A 97 g toy quadcopter comes down flat at up to 2 m/s on four of these. Each has to soften its share of the blow, 49 mJ, and be replaceable by hand after a crash.

- Plugs from below into a socket in the arm's underside, 4.0 mm deep and open at the top, with 5 mm free above it.
- Socket opening: 6.0 mm along the arm by 3.3 mm across. Its outboard 1.8 mm is only 2.5 mm wide.
- The foot stands 36 mm below the arm's underside and at least 35 mm outboard of the socket, for a steady stance.
- The body touches the ground after 21 mm of travel, so the leg must work within that.
- Used on grass and hard floors; 800,000 a year.

With the rotors stopped, each leg's share of the weight adds 0.24 N × 21 mm = 5 mJ on the way down. With 21 mm of travel, a linear spring must therefore reach at least 2 × (49 + 5) / 21 = 5.1 N. I make the leg a leaf spring in PP, which bends far without cracking, and estimate 6 N at full travel, still to be tested.

The foot splays 40 mm. Bending grows toward the arm, so the oval section grows with it: from 7.5 × 1.8 mm at the foot to 9.5 × 6.4 mm at the root, measured level.

The peg is a solid block with a separate prong on its outboard side. The block is 3.2 mm wide and cannot enter the socket's 2.5 mm end, so the foot always points outward. The prong's 0.45 mm barb catches over the socket's top edge and is ramped both ways: it clicks in and should pull out by hand. The lower ramp is steep, so that pull has still to be tested. A 0.7 mm slot gives the prong room to bend.

The leg is symmetrical about one plane, where a simple two-part injection mould opens.

The part in FreeCAD (millimetres):

```python
"""Landing leg. A leaf spring, tapered for even stress: at about 6 N it has sunk 21 mm."""

import FreeCAD as App
import Part
from FreeCAD import Vector

SEAM = 40  # height above the floor of the joint between the body's upper and lower shells
HULL_DEPTH = 4
LEG_PEG = 5.5
LEG_PEG_SIZE = (5.9, 3.2)
LEG_SOCKET = HULL_DEPTH
PRONG_SIZE = (1.1, 2.2)
PRONG_SLOT = 0.7
PRONG_BARB = 0.45
PRONG_RAMP = 0.15
LEG_HEIGHT = SEAM - HULL_DEPTH
LEG = [(0, 0, 9.5, 6.4), (0.1, 2.5, 9.4, 4.2), (0.25, 8, 9.1, 3.7), (0.4, 14.3, 8.8, 3.3), (0.55, 20.7, 8.5, 2.9),
       (0.7, 27.1, 8.1, 2.5), (0.85, 33.5, 7.8, 2.1), (1, 40, 7.5, 1.8)]


def level_edges(part, z):
    return [e for e in part.Edges if all(abs(p.z - z) < 1e-4 for p in e.discretize(3))]


sections = []
for share, splay, width, thickness in LEG:
    center = Vector(splay, 0, -share * LEG_HEIGHT)
    ellipse = Part.Ellipse(center + Vector(0, width / 2, 0), center - Vector(thickness / 2, 0, 0), center)
    sections.append(Part.Wire([ellipse.toShape()]))
leg = Part.makeLoft(sections, True, False, False, 8)

length, width = LEG_PEG_SIZE
peg = Part.makeBox(length - PRONG_SIZE[0] - PRONG_SLOT, width, LEG_PEG, Vector(-length / 2, -width / 2, 0))
peg = peg.makeFillet(0.6, [e for e in peg.Edges if abs(e.CenterOfMass.z - LEG_PEG / 2) < 1e-4])
peg = peg.makeChamfer(0.3, level_edges(peg, LEG_PEG))

back, face = length / 2 - PRONG_SIZE[0], length / 2
profile = [(back, 0), (face, 0), (face, LEG_SOCKET), (face + PRONG_BARB, LEG_SOCKET + PRONG_RAMP),
           (face - 0.1, LEG_PEG), (back, LEG_PEG), (back, 0)]
outline = Part.makePolygon([Vector(x, -PRONG_SIZE[1] / 2, z) for x, z in profile])
prong = Part.Face(outline).extrude(Vector(0, PRONG_SIZE[1], 0))

result = leg.multiFuse([peg, prong]).removeSplitter()
Part.show(result)
```
